Needed: 100 a year, two for each robot.
- A steel beacon bracket is screwed to the robot's soft plastic rear wall with two M6 screws and nuts. Between bracket and wall lies a foam seal.
- The plastic creeps under load, and the foam must end up 4.1 mm thick, however hard the mechanic pulls.
- From the wall's inner face outward: wall 4.5 mm with an 11 mm hole, then foam 4.1 mm with an 11 mm hole, then the bracket with a 6.6 mm hole.
- The nut, 10 mm across flats, sits inside the body.
- Clamp force: up to 5 kN a screw.
- Outdoor air, some damp inside.

The screw's force needs a metal path from nut to bracket that bypasses both plastic and foam. A flanged bush does this: its shank is 8.58 mm long, wall plus squeezed foam, so the nut tightens against metal and the gap is set by length alone.

The shank is 10 mm across, with half a millimetre of room in the 11 mm holes, and has a 6.6 mm bore. A 21 mm flange, 2 mm thick, lies on the wall's inner face. It covers the hole by 5 mm all round and spreads the little force that the foam sends back.

I turn it from 6061-T6 bar and anodise it. The chamfered end bears on a ring of 29 mm², so 5 kN makes 170 MPa. That is within the alloy's strength but not far below it, so the screws need a torque limit.

The model, in OpenSCAD:

```openscad
// Tub bush. The wall's inner face is z = 0, and +z points into the body, so the shank runs outward along -z.

$fn = 96;

CLEAR_6 = 6.6;  // clearance drill
TUB_WALL = 4.5;
STRIP = [270, 22, 3.42];
STRIP_POST = [7.1, 12];
SEAL_GAP = STRIP_POST[1] - STRIP[2] - TUB_WALL;

BUSH_L = SEAL_GAP + TUB_WALL;
BUSH = [[4.5, -BUSH_L], [5, 0.5 - BUSH_L], [5, 0], [10.5, 0], [10.5, 2]];

module bush() {
    rotate_extrude()
        polygon(concat(
            [[CLEAR_6 / 2, BUSH[0][1]]],
            BUSH,
            [[CLEAR_6 / 2, BUSH[len(BUSH) - 1][1]]]
        ));
}

bush();
```
